A seal is needed between a motor's rear housing and its cover, against dust and water jets (IP65). Datum: shaft axis, in mm, x and y in the joint's plane.

- Both faces are about 55 wide and run from about y −32 to +27.5.
- The housing's opening spans x ±24.8, y −27.8 to +24.8. Solid corners reduce it where |x| > 15 and y > 20.8, and where |x| > 21 and y < −15. So do round bosses of radius 4.6 at (±15, 23.3) and 5.7 at (±24.1, −15), and two ribs of radius 2.6 at (±4.1, −27.8), all flush with the face.
- Four tie screws are sunk in the housing's face: two in 5.8 holes at (±15, 23.3), two in round-ended pockets, 8.1 wide about (±23.7, −15), that are open to the sides.
- Two M3 screws, at (−24, 24) and (24, −23), close the joint.
- Solid stops on the cover hold the faces 0.8 apart. They fill x −27 to −21, y 22.6 to 27, and x 22.6 to 27, y −26 to −20.
- The cover's face is left as cast.
- 5 to 40 °C outside, a warm motor inside.
- 2,000 a year.

With only two screws and one face left as cast, the seal must yield easily. Closed-cell silicone sponge does, and it stands the motor's warmth. It is cut from 1.2 mm sheet with a steel-rule die. The 0.8 mm gap squeezes it by a third.

The outline follows the housing's face outside and its opening inside, so the sponge covers all the land there is but the ends of the two ribs, which have 4.2 mm of sealed land behind them. At each screw a notch, open to the outer edge, clears the cover's stop by 0.2 mm inward and 0.6 mm at each side. The sealing line therefore passes inboard of the screws, and their holes need no seal of their own.

The cost is width. Beside the lower screw the notch begins at x 22.4 and the opening ends at 21, which leaves 1.4 mm of sponge. At each side pocket the sponge is wide, but the land under it is not: the opening ends at x 18.4 and the pocket begins at 19.7, which leaves 1.3 mm to seal on. Those are the three places to watch in the jet test.

The model, in CadQuery:

```python
"""Cover gasket."""

import cadquery as cq

SIDE = 55
HOUSING_DROP = 4.5
GASKET_T = 1.2
STOP_IN, STOP_L, STOP_W, STOP_HEADINGS = 1.4, 4.4, 6, (90, 0)  # pads under the cover screws limit the squeeze
TIE_ALONG, TIE_OUT = 15, 23.3
SUNK_D = 5.8
REAR_BOSS_OUT, REAR_BOSS_D = 0.8, 11.4  # round each open pocket
COVER_SCREWS = [(-24, 24), (24, -23)]
CHAMBER_WALL = 2.7
CHAMBER_FLOOR = 4.2
LOWER_WALL = 6.5
CORNER_BLOCK = 6.7
BOSS_WALL = 1.7
UNDERSIDE = SIDE / 2 + HOUSING_DROP


def back_outline():
    """Outline of rear housing, gasket and cover."""
    return (
        cq.Workplane("XY")
        .moveTo(0, -HOUSING_DROP / 2)
        .rect(SIDE, SIDE + HOUSING_DROP)
        .extrude(GASKET_T)
        .edges("|Z")
        .fillet(1)
    )


def chamber_outline():
    """The housing's opening, between the screw bosses."""
    half, bottom = SIDE / 2 - CHAMBER_WALL, UNDERSIDE - CHAMBER_FLOOR
    sunk_boss = cq.Workplane("XY").moveTo(TIE_ALONG, TIE_OUT).circle(SUNK_D / 2 + BOSS_WALL).extrude(GASKET_T)
    corner_block = (
        cq.Workplane("XY")
        .moveTo(SIDE / 2, SIDE / 2)
        .rect(SIDE - 2 * TIE_ALONG, 2 * CORNER_BLOCK)
        .extrude(GASKET_T)
    )
    rear_boss = (
        cq.Workplane("XY")
        .moveTo(TIE_OUT + REAR_BOSS_OUT, -TIE_ALONG)
        .circle(REAR_BOSS_D / 2)
        .extrude(GASKET_T)
    )
    lower_wall = (
        cq.Workplane("XY")
        .moveTo(SIDE / 2, -UNDERSIDE)
        .rect(2 * LOWER_WALL, 2 * (UNDERSIDE - TIE_ALONG))
        .extrude(GASKET_T)
    )
    # right half, rounded everywhere but on the centre line, then mirrored
    return (
        cq.Workplane("XY")
        .moveTo(half / 2, (half - bottom) / 2)
        .rect(half, half + bottom)
        .extrude(GASKET_T)
        .cut(sunk_boss)
        .cut(corner_block)
        .cut(rear_boss)
        .cut(lower_wall)
        .edges("|Z")
        .edges("not <X")
        .fillet(1.5)
        .mirror("YZ", union=True)
    )


def gasket_outline():
    """Notched for the cover's stops, so that it seals inboard of the screws."""
    outline = back_outline()
    notch = (
        cq.Workplane("XY")
        .moveTo(STOP_L - STOP_IN - 0.2, 0)
        .rect(2 * STOP_L, STOP_W + 1.2)
        .extrude(GASKET_T)
        .edges("|Z")
        .fillet(0.8)
    )
    for (x, y), heading in zip(COVER_SCREWS, STOP_HEADINGS):
        outline = outline.cut(notch.rotate((0, 0, 0), (0, 0, 1), heading).translate((x, y, 0)))
    return outline


result = gasket_outline().cut(chamber_outline())
```
